- Front half of the collar round a table-top robot's neck, seen from close by; 5 a year.
- Datum: robot's middle at table height, x across, y rearward, z up.
- It lies on the chest, whose centre line runs through y = -109 at z = 238, -88 at 288 and -26 at 326. The half widths there are 181, 152 and 96 mm.
- The chest has sockets of 9.6 mm bore, open to the front, for M3 screws from inside. Their floors are at (±24, -96, 266) and (±72, -62, 296).
- The rear half meets it at y = 0.
- The neck turns about x = 0, y = 20: a flange of 62.5 mm radius, with screw heads up to z = 323, and a tube of 51 mm radius above.
- The chin sweeps ±60 degrees, down to about z = 333 at 55 mm radius, 343 at 62 and 353 at 72.
- Dust should stay out of the neck.

The chin dips inside the collar, so the collar is a raised band round a sunken floor. The floor's top is at z = 329, about 4 mm under the chin, and the band rises to 357 outside the sweep. Two steps lead down from the band at the breast.

The floor is 2 mm thick and opens at 52.5 mm radius. That is 1.5 mm clear of the tube and laps the flange by 10 mm, so dust has no straight way in and no seal rubs.

The band is hollow, with walls of 3 mm on top and outside and about 7 mm toward the neck, and open underneath. Nylon powder printing makes that without supports or a mould, and the part is then painted in gloss.

Its underside follows the chest with 0.3 mm of room. Four spigots, 8.6 mm across, enter the chest's sockets and hold brass M3 inserts, so no screw shows.

The part in CadQuery (millimetres):

```python
"""Bib collar."""

import math
import cadquery as cq

NECK_Y = 20  # the pan axis stands this far behind the shoulder seam
WALL = 3
PLAY = 0.3  # room round a printed seat
CHEST_ROWS = [
    (140, 192, -98, 0, 118, 2.2), (165, 192, -98, 0, 119, 2.2), (185, 191, -101, 0, 120, 2.2), (210, 188, -107, 0, 120, 2.2),
    (238, 181, -109, 0, 116, 2.2), (264, 169, -102, 0, 108, 2.2), (288, 152, -88, 0, 94, 2.2), (307, 133, -69, 0, 76, 2.2),
    (319, 115, -48, 0, 56, 2.2), (326, 96, -26, 0, 36, 2.2),
]
COLLAR_ROWS = [
    ((0, -124, 241), (0, -106, 200), 90, 17), ((16, -124, 245), (34, -105, 201), 90, 17), ((29, -122, 255), (64, -104, 212), 88, 16),
    ((39, -119, 268), (79, -101, 236), 82, 15), ((47, -113, 287), (85, -92, 264), 72, 15), ((53, -103, 306), (88, -79, 287), 60, 15),
    ((57, -90, 327), (92, -62, 304), 48, 17), ((59, -68, 347), (96, -42, 316), 32, 19), ((64, -35, 357), (98, -20, 323), 14, 21),
    ((76, 5, 357), (99, 5, 324), 0, 19), ((71, 51, 352), (87, 56, 311), -16, 17), ((40, 81, 348), (60, 94, 276), -34, 26),
    ((0, 91, 346), (0, 106, 266), -40, 28),
]
COLLAR_SEAM_ROW, COLLAR_BEAD = 9, (1.5, 4)  # a bead runs along the foot: how far it stands out, and its height
UPPER_STEP = [(-119, 232), (-118, 255), (-114, 268), (-107, 288), (-98, 307), (-85, 327), (-72, 339), (-56, 349), (-38, 353)]
LOWER_STEP = [(-106, 280), (-93, 303), (-81, 319), (-69, 331), (-55, 343), (-36, 350)]
OUTER_U = [(0, 236), (22, 242), (40, 260), (52, 288), (60, 324), (63, 362)]
INNER_U = [(0, 288), (16, 292), (27, 302), (35, 315), (40, 332), (42, 364)]
NECKLINE, NECKLINE_AT, NECKLINE_LEAN = [(0, 0), (15, 1.5), (28, 7.5), (40, 17), (54, 26), (70, 30)], (0, -69, 331), 20
STEP_BLEND, BIB_SEAM = 1.5, (1, 0.5)  # on the inner step's edge; width and depth of the seam down the middle
WELL_R, WELL_FLOOR_Z = 80, 329  # floor round the neck
NECK_FOOT_R = 51
INSERT_DEEP = 7.5
BOSS_D = 9
BIB_SPOTS = [(s * x, y, z) for x, y, z in ((24, -96, 266), (72, -62, 296)) for s in (1, -1)]
CHEST_TOP = CHEST_ROWS[-1][0]
NECK_ROOM_R = 65
NECK_ROOM_Z = 309
SIDES, ALL = (1, -1), (-400, 400)


def oval(z, half, front, mid, back, n, count=28):
    """Points round one row, from the back by way of +x."""
    points = []
    for k in range(count):
        s, c = math.sin(math.pi * (2 * k + 1) / count), math.cos(math.pi * (2 * k + 1) / count)
        r = (abs(s) ** n + abs(c) ** n) ** (-1 / n)
        points.append(cq.Vector(half * r * s, mid + r * c * (back - mid if c > 0 else mid - front), z))
    return points


def both_sides(half):
    """An open outline that starts on the centre line, with its mirror image before it."""
    return [(-a, b) for a, b in half[:0:-1]] + list(half)


def even(rings, count):
    """Rings at even steps, on smooth curves through the given ones."""
    steps = [sum((q - p).Length for p, q in zip(a, b)) / len(a) for a, b in zip(rings, rings[1:])]
    rates = [[(q - p) * (1 / h) for p, q in zip(a, b)] for a, b, h in zip(rings, rings[1:], steps)]
    slopes = [
        rates[0],
        *([(p * g + q * h) * (1 / (g + h)) for p, q in zip(a, b)] for a, b, h, g in zip(rates, rates[1:], steps, steps[1:])),
        rates[-1],
    ]
    out = []
    for i in range(count):
        s, k = i * sum(steps) / (count - 1), 0
        while k < len(steps) - 1 and s > steps[k]:
            s, k = s - steps[k], k + 1
        t, h = s / steps[k], steps[k]
        out.append([a * ((1 + 2 * t) * (1 - t) ** 2) + p * (t * (1 - t) ** 2 * h) + b * (t * t * (3 - 2 * t)) + q * (t * t * (t - 1) * h)
                    for a, b, p, q in zip(rings[k], rings[k + 1], slopes[k], slopes[k + 1])])
    return out


def lofted(rings, inset=0, count=16):
    """A smooth solid through rings of points; inset moves its skin inward."""
    rings, skin = even(rings, count), []
    for k, ring in enumerate(rings):
        below, above = rings[max(k - 1, 0)], rings[min(k + 1, count - 1)]
        ring = [p - (above[i] - below[i]).cross(ring[(i + 1) % len(ring)] - ring[i - 1]).normalized() * inset for i, p in enumerate(ring)]
        if k in (0, count - 1):
            level = sum(q.z for q in ring) / len(ring)
            ring = [cq.Vector(p.x, p.y, level) for p in ring]
        skin.append(ring)
    middle = rings[count // 2]
    run = [0]
    for a, b in zip(middle, middle[1:] + middle[:1]):
        run.append(run[-1] + (b - a).Length)
    parameters = [s / run[-1] for s in run]
    return cq.Solid.makeLoft(
        [cq.Wire.assembleEdges([cq.Edge.makeSpline(ring, periodic=True, parameters=parameters)]) for ring in skin]
    )


def collar_section(edge, foot, lean, height, side, inset):
    """A cut across the band: an upright inner wall, and a back that rolls over to the bead at its foot."""
    edge, foot = (cq.Vector(side * x, y, z) for x, y, z in (edge, foot))
    up = cq.Vector(0, -math.sin(math.radians(lean)), math.cos(math.radians(lean)))
    across = (edge - foot - up * (edge - foot).dot(up)).normalized()
    corner = foot + up * height
    slope = (edge - corner).normalized()
    sunk = up * (inset / slope.dot(across))
    edge, corner = edge - slope * (2.5 * inset) - sunk, corner + slope * inset - sunk
    root, heel, lip = foot - up * (8 + inset) + across * inset, edge - up * 52, edge - slope * 2
    out, top = across * -COLLAR_BEAD[0], foot + up * COLLAR_BEAD[1]
    bead = [] if inset else [cq.Edge.makeBezier([root + out, top + out, top + out * 1.3, top])]
    return cq.Wire.assembleEdges([
        *bead,
        cq.Edge.makeBezier([top if bead else root, corner, corner, corner, (corner + lip) * 0.5 + up * 3, lip]),
        cq.Edge.makeBezier([lip, edge, edge - up * 2]),
        cq.Edge.makeLine(edge - up * 2, heel),
        cq.Edge.makeLine(heel, root + out if bead else root),
    ])


def collar_band(inset=0):
    """The front of the band, which runs one row past the shoulder seam."""
    rows = COLLAR_ROWS[:COLLAR_SEAM_ROW + 2]
    sections = [collar_section(*row, -1, inset) for row in rows[:0:-1]] + [collar_section(*row, 1, inset) for row in rows]
    return cq.Workplane(obj=cq.Solid.makeLoft(sections))


def prism(plane, curve, corners, start, end):
    """A solid from start to end along the plane's normal: a spline through curve, closed by lines through corners."""
    outline = cq.Workplane(plane).workplane(offset=start).spline(curve)
    for corner in corners:
        outline = outline.lineTo(*corner)
    return outline.close().extrude(end - start)


def block(x, y, z):
    """A box between three pairs of limits."""
    size = [max(v) - min(v) for v in (x, y, z)]
    return cq.Workplane("XY").box(*size, centered=False).translate((min(x), min(y), min(z)))


def disc(radius, bottom, top):
    """An upright cylinder on the pan axis."""
    return cq.Workplane("XY", origin=(0, NECK_Y, bottom)).circle(radius).extrude(top - bottom)


def rods(spots, d, depth):
    """At each spot, a cylinder that goes forward by depth."""
    return cq.Compound.makeCompound(
        [cq.Solid.makeCylinder(d / 2, depth, cq.Vector(*spot), cq.Vector(0, -1, 0)) for spot in spots]
    )


def insert_holes(spots, size=3):
    return rods(spots, size + 1, INSERT_DEEP)


def neck_room():
    """What the turning neck needs: its flange below the collar's floor, its tube above."""
    flange = disc(NECK_ROOM_R, NECK_ROOM_Z, CHEST_TOP + 1)
    return flange.union(disc(NECK_FOOT_R + 1.5, NECK_ROOM_Z, WELL_FLOOR_Z + 40))


def collar_half(spots, steps):
    """Front of the collar: a hollow band on the chest's skin, with the floor round the neck and spigots for its screws."""
    hollow = (
        collar_band(WALL)
        .cut(rods(spots, BOSS_D, 60))
        .cut(disc(NECK_ROOM_R + WALL, CHEST_TOP - 14, CHEST_TOP + 26))
    )
    half = block(ALL, (ALL[0], 0), ALL)
    middle = steps.union(disc(WELL_R, CHEST_TOP - 14, WELL_FLOOR_Z)).intersect(half)
    return (
        collar_band()
        .intersect(half)
        .union(middle)
        .cut(cq.Workplane(obj=lofted([oval(*row) for row in CHEST_ROWS], -PLAY)))
        .cut(hollow)
        .union(rods(spots, BOSS_D - 0.4, 16))
        .cut(neck_room())
        .cut(insert_holes(spots))
    )


def bib_seam(profile, low):
    """A fine groove down the middle of one step."""
    width, depth = BIB_SEAM
    return (
        prism("YZ", profile, [(profile[-1][0], 370), (-140, 370), (-140, profile[0][1])], -width / 2, width / 2)
        .translate((0, depth, 0))
        .intersect(block(ALL, ALL, (low + 1, ALL[1])))
    )


lower = prism("XZ", both_sides(INNER_U), [], 0, 150).intersect(
    prism("YZ", LOWER_STEP, [(LOWER_STEP[-1][0], 370), (-140, 370), (-140, LOWER_STEP[0][1])], -60, 60)
)
neckline = (
    prism("XY", both_sides(NECKLINE), [(NECKLINE[-1][0], 80), (-NECKLINE[-1][0], 80)], -40, 40)
    .rotate((0, 0, 0), (1, 0, 0), NECKLINE_LEAN)
    .translate(NECKLINE_AT)
    .intersect(block(ALL, ALL, (WELL_FLOOR_Z, ALL[1])))
)
steps = (
    prism("YZ", UPPER_STEP, [(UPPER_STEP[-1][0], UPPER_STEP[0][1])], -80, 80)
    .intersect(prism("XZ", both_sides(OUTER_U), [], 0, 150))
    .cut(lower)
)
rim_low = cq.Vertex.makeVertex(0, -107, 288)  # where the inner step's edge crosses the middle
steps = steps.edges().filter(lambda e: e.distance(rim_low) < 0.5).fillet(STEP_BLEND).cut(neckline)
for profile, low in ((UPPER_STEP, OUTER_U[0][1]), (LOWER_STEP, INNER_U[0][1])):
    steps = steps.cut(bib_seam(profile, low))
for s in SIDES:  # ties the steps to the band
    steps = steps.union(block((s * 48, s * 66), (-78, 0), (290, CHEST_TOP)))

result = collar_half(BIB_SPOTS, steps)
```
